The shaft carries a water turbine's runner between two bearings and takes 1,780 N m to the generator coupling at 1,500 rpm; runaway is 2,700 rpm.

Positions in mm from midway between the bearings, coupling side negative:

- Bearings: bore 90, width 40, centred at ±300, with M90 × 2 lock nuts and their tab washers outside them.
- Runner: bore 110, from −25 to 85; key 28 × 16 × 90; M105 × 2 nut with tab washer at 85. A 4.5 shim lies behind.
- Coupling: bore 70, from −507 to −384; key 20 × 12 × 110. An end plate with an M20 screw clamps it from −507.
- Flingers: bore 100, at ±174 to 236.
- Tracks of the lip seals: on 100 diameter at ±246 to 266, on 80 diameter at −376 to −344.

At 85 the runner pushes with 10.2 kN sideways and 4.2 kN toward the coupling, both 175 below the axis. Runner and coupling must not work loose. The water is silty, the air damp. We build 40 a year.

Everything has to slide on from the ends, so the diameters fall away from a 128 mm collar. Toward the free end they run 110, 105, 100 and 90 mm; toward the coupling 100, 90, 80 and 70 mm. The collar stands on the runner's coupling side, where it takes the jet's 4.2 kN through the shim.

The shaft is turned from C45 and its seats are ground. Grinding needs a centre at both ends. At the coupling the 60° mouth of the M20 hole serves; a plain face at the free end would leave the tailstock nothing to hold, so a 60° centre, 13.2 mm wide, is drilled there. Torsion is highest at the coupling. Counted only to the keyway's floor, 62.5 mm, it is 16 × 1,780,000 / (π × 62.5³) = 37 MPa. Bending from the sideways push peaks at the runner's nut with 10.2 × 215 × 385 / 600 = 1,400 N m. The 4.2 kN acts 175 mm off the axis and adds 4.2 × 175 × 385 / 600 = 470 N m square to that, which makes 1,480 N m in all. That gives 16 MPa, counted to the washer slot's floor.

The runner's seat is ground to between 110.079 and 110.101 mm and the coupling's to between 70.059 and 70.078 mm, so both parts shrink on tight and the keys do not rock. The model draws them at 110.07 and 70.05 mm, which is the mean tightness over a nominal bore.

The shaft ends at −506, 1 mm inside the coupling, so the end plate clamps the coupling and not the shaft. The seal tracks are hard-chromed against silt under the lips.

The model, in CadQuery:

```python
"""Main shaft."""

import cadquery as cq

PITCH = {2.5: 0.45, 3: 0.5, 4: 0.7, 5: 0.8, 6: 1, 8: 1.25, 10: 1.5, 12: 1.75, 16: 2, 20: 2.5}
LOCK_NUT = {45: (9, 1.5, 65, 56, 10, 6, 2.5), 90: (18, 2, 120, 108, 16, 10, 4), 105: (21, 2, 140, 126, 18, 12, 5)}
TAB_WASHER = {45: (69, 1.25, 6, 13, 2.5), 90: (126, 1.75, 10, 17, 3.5), 105: (145, 1.75, 12, 17, 4.5)}
RELIEF = 4
RUNNER_X = 85
HUB_L = 110
HUB_BORE = 110
COLLAR_D, SHIM_T = 128, 4.5  # the shim is ground to bring the runner to the jet, and covers the end of the runner's keyway
SHAFT_D, JOURNAL_D, SEAL_LAND_D, SHAFT_END_D, RUNNER_THREAD = 100, 90, 80, 70, 105  # the seal's land lies below the floor of the tab washer's slot
BEARING_X = 300
BEARING_B = 40
COUPLING_SEAT_D, BEARING_SEAT_D, RUNNER_SEAT_D = SHAFT_END_D + 0.05, JOURNAL_D + 0.024, HUB_BORE + 0.07  # ground to s6, m5, s6; coupling and runner seats are drawn at the mean tightness over a nominal bore; both parts, bored H7, are shrunk on 0.029 to 0.078 and 0.044 to 0.101 tight
COUPLING_X = -384
COUPLING_HUB_L = 88
COUPLING_T = 50
COUPLING_L = COUPLING_HUB_L + COUPLING_T
COUPLING_RECESS = 15
SHAFT_FROM, SHAFT_TO = COUPLING_X - COUPLING_L + COUPLING_RECESS + 1, BEARING_X + BEARING_B / 2 + 22
BEARING_IN, BEARING_OUT = BEARING_X - BEARING_B / 2, BEARING_X + BEARING_B / 2
COLLAR_FROM, COLLAR_TO, RUNNER_THREAD_END = RUNNER_X - HUB_L - 25, RUNNER_X - HUB_L - SHIM_T, RUNNER_X + 25
DRAW_THREAD, DRAW_THREAD_L, DRAW_SINK_D = 20, 42, 24  # the centre hole, which takes the end plate's screw
CENTRE_D, CENTRE_L, CENTRE_SINK_D = 6.3, 12, 13.2  # the free end's centre, for grinding; its pilot hole clears the tip
RUNNER_KEY = (28, 16, 90, 10)
COUPLING_KEY = (20, 12, 110, 7.5)
RUNNER_KEY_X, COUPLING_KEY_X = RUNNER_X - HUB_L / 2, COUPLING_X - 62
SHAFT_LOCKS = [(RUNNER_THREAD, RUNNER_X, 1), (JOURNAL_D, -BEARING_OUT, -1), (JOURNAL_D, BEARING_OUT, 1)]  # thread, z, direction along z


def stepped(start, *steps, lead=1):
    """Half section of a shaft from its diameters and the z at which each ends, with a lead-in on every step."""
    points, sizes = [(0, start)], [0, *(d for d, _ in steps), 0]
    for k, (d, end) in enumerate(steps):
        for z, neighbour, inward in ((start, sizes[k], 1), (end, sizes[k + 2], -1)):
            if d > neighbour:
                size = min(lead, (d - neighbour) / 5)
                points += [(d / 2 - size, z), (d / 2, z + inward * size)][::inward]
            else:
                points.append((d / 2, z))
        start = end
    return cq.Workplane("XZ").polyline([*points, (0, start)]).close()


def key_seat(key, d, z):
    """The cutter of a key's seat, from its floor in the shaft."""
    width, height, length, depth = key
    return cq.Workplane("ZX", origin=(0, d / 2 - depth, z)).slot2D(length, width).extrude(height)


def tongue_slot_sizes(d):
    """Width and depth of the slot for a tab washer's tongue."""
    _, _, width, _, depth = TAB_WASHER[d]
    return width + 0.5, depth + 0.5


def tongue_slot(d, z, direction):
    """Its cutter, from its floor: from the washer's place out through the thread."""
    width, depth = tongue_slot_sizes(d)
    length = LOCK_NUT[d][4] + 8
    return (
        cq.Workplane("ZX", origin=(0, d / 2 - depth, z + direction * length / 2))
        .slot2D(length + width, width)
        .extrude(d / 2)
    )


half = RELIEF / 2
shaft = stepped(
    SHAFT_FROM,
    (COUPLING_SEAT_D, COUPLING_X - RELIEF), (SHAFT_END_D - 0.8, COUPLING_X), (SEAL_LAND_D, -SHAFT_TO),
    (JOURNAL_D, -BEARING_OUT - half), (JOURNAL_D - 3, half - BEARING_OUT), (BEARING_SEAT_D, -BEARING_IN - RELIEF), (JOURNAL_D - 0.8, -BEARING_IN),
    (SHAFT_D, COLLAR_FROM), (COLLAR_D, COLLAR_TO), (HUB_BORE - 0.8, COLLAR_TO + 3), (RUNNER_SEAT_D, RUNNER_X - half), (RUNNER_THREAD - 3, RUNNER_X + half), (RUNNER_THREAD, RUNNER_THREAD_END),
    (SHAFT_D, BEARING_IN), (JOURNAL_D - 0.8, BEARING_IN + RELIEF), (BEARING_SEAT_D, BEARING_OUT - half), (JOURNAL_D - 3, BEARING_OUT + half), (JOURNAL_D, SHAFT_TO),
).revolve(360, (0, 0, 0), (0, 1, 0))
shaft = shaft.cut(key_seat(RUNNER_KEY, HUB_BORE, RUNNER_KEY_X))
shaft = shaft.cut(key_seat(COUPLING_KEY, SHAFT_END_D, COUPLING_KEY_X))
for d, z, direction in SHAFT_LOCKS:
    shaft = shaft.cut(tongue_slot(d, z, direction))

# a blind thread, drilled three pitches deeper
pitch = PITCH[DRAW_THREAD]
result = (
    shaft
    .faces("<Z").workplane().hole(DRAW_THREAD - pitch, DRAW_THREAD_L + 3 * pitch)
    .faces("<Z").workplane().cskHole(DRAW_THREAD, DRAW_SINK_D, 60, DRAW_THREAD_L)
    .faces(">Z").workplane().cskHole(CENTRE_D, CENTRE_SINK_D, 60, CENTRE_L)
)
```
